A planet carrier inside a greased gearbox floats between two identical plain bearings. Design that bearing. Distances are from the face of the part that holds it.

- Journal: 31.84 mm diameter, 6 long, steel, with a 0.4 mm radius where it meets the carrier's flat face.
- Seat: a 36 mm bore with a 0.5 chamfer at its mouth, in steel at one end and in aluminium at the other. The steel one is only 4.85 deep, and gears turn just behind it; the aluminium one is 5.5 deep.
- The carrier's face must run 1.25 mm from the seat's face, with 0.25 of that as end play.
- Running play on the journal: about 0.1 mm after fitting.
- Pin holes in one seat's face begin 22.3 mm from the axis and must stay uncovered.
- 300 rpm, at most 400. The load is light, mostly the carrier's weight and small end thrusts.
- 4,000 a year, never serviced.

At 300 rpm the journal slides at only 0.5 m/s under a light load, so a plain bush in grease is enough. Phosphor bronze runs well against steel. I turn bore, seat and flange in one chucking from tube, so that they are true to each other.

The outside is 36.07, a press fit in the 36 seat. Pressing closes the 32 mm bore by about 0.06, which leaves 0.10 on the journal. A flange 1 mm thick takes end thrust and sets the 0.25 play. At 42 across it stays 1.3 mm inside the pin holes.

The sleeve is 4.5 long behind the flange, so that the two together use nearly the whole journal. A 0.5 chamfer at the flange end of the bore clears the journal's root radius, and another leads the bush into its seat.

The part in build123d (millimetres):

```python
"""Carrier bush."""

from build123d import *

LEAD = 0.5  # lead-in chamfer
NOOK = -0.4  # radius in a turned corner
BUSH_TIGHT = 0.07  # on a bronze bush
BUSH_BORE, BUSH_D, BUSH_L, BUSH_FLANGE_D, BUSH_FLANGE_T = 32, 36, 4.5, 42, 1
BUSH_OUTSIDE = [(BUSH_FLANGE_D, -BUSH_FLANGE_T), (BUSH_FLANGE_D, 0), (BUSH_D + BUSH_TIGHT, 0, NOOK), (BUSH_D + BUSH_TIGHT, BUSH_L, LEAD)]
BUSH_INSIDE = [(BUSH_BORE, -BUSH_FLANGE_T, LEAD), (BUSH_BORE, BUSH_L)]


def half_section(outside, inside=None):
    """The section of a turned piece; without an inside it is solid."""
    points = outside + (inside or [(0, outside[0][1]), (0, outside[-1][1])])[::-1]
    with BuildSketch(Plane.XZ) as section:
        Polygon(*[(d / 2, z) for d, z, *_ in points], align=None)
        for d, z, edge in (p for p in points if len(p) == 3):
            corner = section.vertices().sort_by_distance((d / 2, z, 0))[0]
            chamfer(corner, edge) if edge > 0 else fillet(corner, -edge)
    return section.sketch


outside = BUSH_OUTSIDE
inside = BUSH_INSIDE

with BuildPart() as piece:
    revolve(half_section(outside, inside), Axis.Z)

result = piece.part
```
